In a micro servo's greased gearbox, this intermediate gear takes its drive from a 13-tooth pinion (module 0.2, shift +0.55) and passes it to a 33-tooth output gear (module 0.28, shift −0.52), both on one axis 6.0 mm away, with 20° teeth. It turns freely on a fixed, hardened Ø1.2 pin and must slow the drive by 47:13; from its underside, which rests on the gear below, the driving teeth span −0.3 to 1.7 mm, the output's teeth 1.7 to 4.4 mm, and the cover's roof is at 4.75 mm. At stall it carries 0.20 N·m, the case is 10.2 mm wide inside, and 50,000 gears are needed a year.

The wheel needs 47 teeth of module 0.2, shifted −0.55. The pinion has 10 of module 0.28, shifted +0.45, which avoids undercut at so few teeth. It pushes the output gear with 0.20 N·m/1.4 mm = 143 N at most, before friction.

That load calls for hard flanks, so the steel is 16MnCr5, case hardened. Wheel and pinion are metal injection moulded as one: the pinion begins at the wheel's face, where a hob could not run out, and no pressed joint has to carry the torque.

The wheel is 1.4 mm wide, which leaves 0.3 mm under the output gear. The pinion runs on to 4.5 mm, past the output's teeth. A plain Ø2.2 end, 0.1 mm high, keeps the tooth ends off the roof and leaves 0.15 mm of free rise. The bore is Ø1.22, for 0.02 mm of play, and leaves a 0.55 mm rim under the pinion's roots.

The model, in CadQuery:

```python
"""Third gear."""

import math
import cadquery as cq


class Gear:
    def __init__(self, teeth, module, shift, thin, z, h):
        self.teeth, self.module, self.shift = teeth, module, shift
        self.thin, self.z, self.h = thin, z, h


DECK_Z = 15.9
PRESSURE_ANGLE = 20
RUN_PLAY = 0.02
BREAK = 0.1
WHEEL_GAP = 0.3
TIP_CUT, DEDENDUM = 0.06, 1.3  # in modules: the pinions' shortened tips, and the depth of a fully rounded root
SHIM_T = 0.2
WHEEL_1 = Gear(50, 0.18, -0.45, 0.03, DECK_Z + SHIM_T, 0.6)
WHEEL_2 = Gear(48, 0.2, -0.5, 0.03, WHEEL_1.z + WHEEL_1.h + WHEEL_GAP, 0.8)
WHEEL_3 = Gear(47, 0.2, -0.55, 0.03, WHEEL_2.z + WHEEL_2.h + WHEEL_GAP, 1.4)
OUTPUT = Gear(33, 0.28, -0.52, 0.02, WHEEL_3.z + WHEEL_3.h + WHEEL_GAP, 2.7)
PINION_3 = Gear(10, 0.28, 0.45, 0, WHEEL_3.z + WHEEL_3.h, OUTPUT.h + WHEEL_GAP + BREAK)
THRUST_D, THRUST_H = 2.2, 0.1  # the plain end of pinion 3, which faces the cover
PIN_D = 1.2


def level(z):
    return cq.Workplane("XY", origin=(0, 0, z))


def polar(r, degrees):
    return r * math.cos(math.radians(degrees)), r * math.sin(math.radians(degrees))


def tip_d(gear):
    return gear.module * (gear.teeth + 2 + 2 * gear.shift - (2 * TIP_CUT if gear.shift > 0 else 0))


def root_d(gear):
    return gear.module * (gear.teeth - 2 * DEDENDUM + 2 * gear.shift)


def pressure_at(gear, r):
    """The involute's pressure angle at radius r, in radians; under the base circle the flank is radial."""
    return math.acos(min(gear.module * gear.teeth / 2 * math.cos(math.radians(PRESSURE_ANGLE)) / r, 1))


def half_tooth(gear, r):
    """Half the angle that an involute tooth takes at radius r."""
    pressure, here = math.radians(PRESSURE_ANGLE), pressure_at(gear, r)
    thickness = gear.module * (math.pi / 2 + 2 * gear.shift * math.tan(pressure)) - gear.thin
    return math.degrees(thickness / (gear.module * gear.teeth) + math.tan(pressure) - pressure - math.tan(here) + here)


def foot_r(gear):
    """Where the flank ends, so that one arc touches both flanks of a gap and the root circle."""
    low, high = root_d(gear) / 2, tip_d(gear) / 2
    for _ in range(30):
        r = (low + high) / 2
        gap = math.radians(180 / gear.teeth - half_tooth(gear, r))
        slope = gap + pressure_at(gear, r)
        floor = r * math.cos(gap) - r * math.sin(gap) * (1 - math.sin(slope)) / math.cos(slope)
        low, high = (r, high) if floor < root_d(gear) / 2 else (low, r)
    return r


def teeth(gear, z):
    """A gear's outline at height z with a tooth on +x; the roots are fully rounded."""
    root, foot, tip, pitch = root_d(gear) / 2, foot_r(gear), tip_d(gear) / 2, 360 / gear.teeth
    radii = [foot + (tip - foot) * (k / 4) ** 1.5 for k in range(5)]
    outline = level(z).moveTo(*polar(foot, -half_tooth(gear, foot)))
    for k in range(gear.teeth):
        rising, falling = ([polar(r, k * pitch + side * half_tooth(gear, r)) for r in radii] for side in (-1, 1))
        following = polar(foot, (k + 1) * pitch - half_tooth(gear, foot))
        outline = (
            outline.spline(rising[1:], includeCurrent=True)
            .threePointArc(polar(tip, k * pitch), falling[-1])
            .spline(falling[-2::-1], includeCurrent=True)
            .threePointArc(polar(root, (k + 0.5) * pitch), following)
        )
    return outline.close()


def turned(*points):
    """A half section (radius, z) revolved about z."""
    return cq.Workplane("XZ").polyline(points).close().revolve(360, (0, 0, 0), (0, 1, 0))


def spur(*gears):
    """One gear, or a pinion on its wheel."""
    piece = cq.Workplane("XY")
    for gear in gears:
        piece = piece.union(teeth(gear, gear.z - gears[0].z).extrude(gear.h))
    return piece


def gear_bore(d, bottom, top):
    """A bore with both mouths chamfered."""
    r = d / 2
    return turned((0, bottom), (r + BREAK, bottom), (r, bottom + BREAK), (r, top - BREAK), (r + BREAK, top), (0, top))


height = WHEEL_3.h + PINION_3.h + THRUST_H
gear = (
    spur(WHEEL_3, PINION_3)
    .union(level(0).circle(THRUST_D / 2).extrude(height))
    .cut(gear_bore(PIN_D + RUN_PLAY, 0, height))
)

result = gear
```
